To show whether a breaker is open or closed, a 12 mm shaft that swings by 35° must pull a link up and down by about 15 mm, through a small arm fixed to the shaft; 1,500 arms a year, indoors. The link is joined by a 5 mm pin 26 mm from the shaft's axis and runs against the arm's right face, as does a 15 mm spacer round the shaft, while 15 mm are free on the left. The shaft has a 4 mm cross hole, square to the arm's direction, and the snap of opening puts up to 50 N on the pin.

With 50 N at 26 mm the arm carries only 1.3 N·m, so strength doesn't set its size; the fixing does. A 4 mm pin goes through hub and shaft, and a plate 8 mm thick leaves 2 mm of steel on each side of it.

The outline is two rounds joined by tangents: a hub of 24 mm, which leaves 6 mm round the shaft, and an eye of 14 mm, which leaves 4.5 mm round the link's pin. Both faces are flat, so link and spacer run on the right one without a boss.

It is cut by laser from S355 plate. The shaft hole and the pin hole are then reamed, because play at the shaft would show enlarged at the indicator. The cross hole is drilled square to the arm and fixes its angle. Zinc plating is enough indoors.

CAD program (OpenSCAD, mm):

```openscad
// Flag lever.

$fn = 96;

RELEASE_D = 12;
FLAG_ARM = 26;
FLAG_LEVER_T = 8;

// Tangents round eyes [u, v, radius].
module lever_outline(eyes) {
    hull()
        for (e = eyes)
            translate([e[0], e[1]]) circle(r = e[2]);
}

// A hole through the z axis.
module cross_hole(d, z, angle, reach = 40) {
    translate([0, 0, z])
        rotate([0, 90, angle])
            cylinder(d = d, h = 2 * reach, center = true);
}

arm = FLAG_ARM;
eye = 7;
pin = 5;
t = FLAG_LEVER_T;

module lever() {
    difference() {
        linear_extrude(height = t, center = true)
            difference() {
                lever_outline([[0, 0, 12], [arm, 0, eye]]);
                circle(d = RELEASE_D);
                translate([arm, 0]) circle(d = pin);
            }
        cross_hole(4, 0, 90);
    }
}

lever();
```
